Closes the bottom of a drone's 12 kg battery pack, carries its cells, and takes the knocks when the pack is put down. 3,000 a year.

Datum: centre of the pack's underside; x sideways, y along the aircraft, z up, mm.
- Case: aluminium extrusion, 243 x 133, corners R6.5, lower end at z 16. M5 threads at (±115, ±60). Its size scatters.
- Cells: 9 kg, standing on this part at z 16 over an area of 217 x 120, bonded to it.
- Guides in the aircraft: a rail 29 wide on each side, centred on y 0, reaching in to x ±115.5. The pack slides down over them.
- Bay: 280 wide; the tank and a beam leave 145 of depth, centred on the pack.
- The material must not feed a cell fire.
- Field use: dropped on gravel, washed, 0 to 40 °C.

Beside lithium cells the plastic has to put itself out, and on gravel it has to be tough: PC-ABS V0 is both. It moulds the floor, ribs and corner guards in one shot.

The part is a tray open underneath, 249 x 139 mm and 16 mm high. A 3 mm floor carries the cells, and six ribs, 36 mm apart, keep it from sagging under their 9 kg. The ribs end 2 mm above the ground, so the rim takes the wear.

Except at its notches, the outline stands 3 mm outside the case, so the base meets an obstacle before the painted metal does. At each corner a guard rises 21 mm up the case. It keeps 1.1 mm of play, because both the extrusion and the moulding scatter.

A notch 30 mm wide on each side lets the rails pass, with 1 mm of room in front of them. Four M5 screws go up into the case from inside the tray, with their heads 6 mm off the ground.

The case's cut end stands on a plain floor that is screwed only at its corners, up to 230 mm apart, and a dry joint there would let water in to the cells at every wash. So before the screws are tightened, an unbroken 2 mm bead of silicone goes under the case's wall all the way round, passing inside the four screws. It is an alkoxy grade, which attacks neither PC-ABS nor copper. What squeezes out inside is wiped off before the cells go in, so that they stand flat. The bead cures before the pack is lifted, since it also holds the floor's edge to the case between the screws.

CAD program (build123d, mm):

```python
"""Battery base. A ribbed tray, open underneath, with a guard up each corner."""

import math
from build123d import *

PACK_W = 249
PACK_D = 139
CASE_W = 243
CASE_D = 133
CASE_Z = 16
CASE_PORTS = [(x, y) for x in (-115, 115) for y in (-60, 60)]
GROOVE_W = 30
GROOVE_X = 114.5
GUARD_H, GUARD_FROM = 21, 19
GUARD_PLAY = 1.1  # on each side, for the scatter of the extrusion and of the moulded base
Z = Vector(0, 0, 1)
CUT = Mode.SUBTRACT


def polar(r, degrees):
    return r * math.cos(math.radians(degrees)), r * math.sin(math.radians(degrees))


def slope(degrees):
    return math.tan(math.radians(degrees))


def oblong(w, h, r=0, at=(0, 0)):
    return [(at[0] + a * w / 2, at[1] + b * h / 2, r) for a, b in ((1, 1), (-1, 1), (-1, -1), (1, -1))]


def span(x0, x1, y0, y1, r=0):
    return oblong(abs(x1 - x0), abs(y1 - y0), r, ((x0 + x1) / 2, (y0 + y1) / 2))


def rotated(points, degrees):
    c, s = polar(1, degrees)
    return [(p[0] * c - p[1] * s, p[0] * s + p[1] * c, *p[2:]) for p in points]


def sketch(points, level=0.0, inset=0.0, on=Plane.XY):
    """The face inside corners (x, y) or (x, y, radius), moved in by inset."""
    if sum(a[0] * b[1] - a[1] * b[0] for a, b in zip(points, points[1:] + points[:1])) < 0:
        points = points[::-1]
    spots, corners, edges = [Vector(p[0], p[1], level) for p in points], [], []
    for i, p in enumerate(points):
        come, go = (spots[i] - spots[i - 1]).normalized(), (spots[(i + 1) % len(spots)] - spots[i]).normalized()
        turn = math.atan2(come.cross(go).Z, come.dot(go))
        tip = spots[i] + (Z.cross(come) + Z.cross(go)) * (inset / (1 + come.dot(go)))
        r = max(p[2] - inset * math.copysign(1, turn), 0.3) if len(p) > 2 and p[2] else 0
        run = r * math.tan(abs(turn) / 2)
        corners.append((tip - come * run, tip + (go - come).normalized() * (r / math.cos(turn / 2) - r), tip + go * run) if run > 1e-6 else (tip, None, tip))
    for (a, middle, b), following in zip(corners, corners[1:] + corners[:1]):
        if middle is not None:
            edges.append(Edge.make_three_point_arc(a, middle, b))
        if (following[0] - b).length > 1e-5:
            edges.append(Edge.make_line(b, following[0]))
    return Face(Wire(edges)).moved(on.location)


def drafted(points, z0, z1, draft=1.0, inset=0.0, on=Plane.XY):
    """A prism from z0 that narrows toward z1."""
    if not draft:
        return Solid.extrude(sketch(points, z0, inset, on), on.z_dir * (z1 - z0))
    ends = sketch(points, z0, inset, on), sketch(points, z1, inset + abs(z1 - z0) * slope(draft), on)
    return Solid.make_loft([end.outer_wire() for end in ends], ruled=True)


def pad(points, z0, z1, draft=1.0, inset=0.0, on=Plane.XY, mode=Mode.ADD):
    add(drafted(points, z0, z1, draft, inset, on), mode=mode)


def pads(outlines, z0, z1, draft=1.0, on=Plane.XY, mode=Mode.ADD):
    add([drafted(points, z0, z1, draft, 0, on) for points in outlines], mode=mode)


def cone(d, z0, z1, draft=0.0, at=(0, 0), on=Plane.XY):
    base = Plane(on.from_local_coords((*at, z0)), on.x_dir, on.z_dir * math.copysign(1, z1 - z0))
    if draft:
        return Solid.make_cone(d / 2, d / 2 - abs(z1 - z0) * slope(draft), abs(z1 - z0), base)
    return Solid.make_cylinder(d / 2, abs(z1 - z0), base)


def posts(d, z0, z1, draft=0.0, at=((0, 0),), on=Plane.XY, mode=Mode.ADD):
    """Round bosses or holes, d across at z0."""
    add([cone(d, z0, z1, draft, spot, on) for spot in at], mode=mode)


def pack_outline(w, d, r):
    side = [(w / 2, -d / 2, r), (w / 2, -GROOVE_W / 2, 1), (GROOVE_X, -GROOVE_W / 2, 1), (GROOVE_X, GROOVE_W / 2, 1), (w / 2, GROOVE_W / 2, 1), (w / 2, d / 2, r)]
    return side + rotated(side, 180)


outline, x, y = pack_outline(PACK_W, PACK_D, 9), CASE_W / 2 + GUARD_PLAY, CASE_D / 2 + GUARD_PLAY
guard = [(PACK_W / 2, GUARD_FROM), (PACK_W / 2, PACK_D / 2, 9), (84, PACK_D / 2), (84, y), (x, y, 7), (x, GUARD_FROM)]
with BuildPart() as base:
    pad(outline, CASE_Z, 0)  # the case's end is bedded on it in an unbroken bead of silicone, which isn't drawn
    pad(outline, 0, CASE_Z - 3, 1, 3.1, mode=CUT)
    pads([span(x - 1, x + 1, -67.5, 67.5) for x in range(-90, 91, 36)], CASE_Z - 2, 2, 1)
    posts(14, CASE_Z - 2, CASE_Z - 5, 1, CASE_PORTS)
    for a in (1, -1):
        for b in (1, -1):
            pad([(a * p[0], b * p[1], *p[2:]) for p in guard], CASE_Z, CASE_Z + GUARD_H, 0.5)
    posts(6.2, CASE_Z, CASE_Z - 5, 0.5, CASE_PORTS, mode=CUT)

result = base.part
```
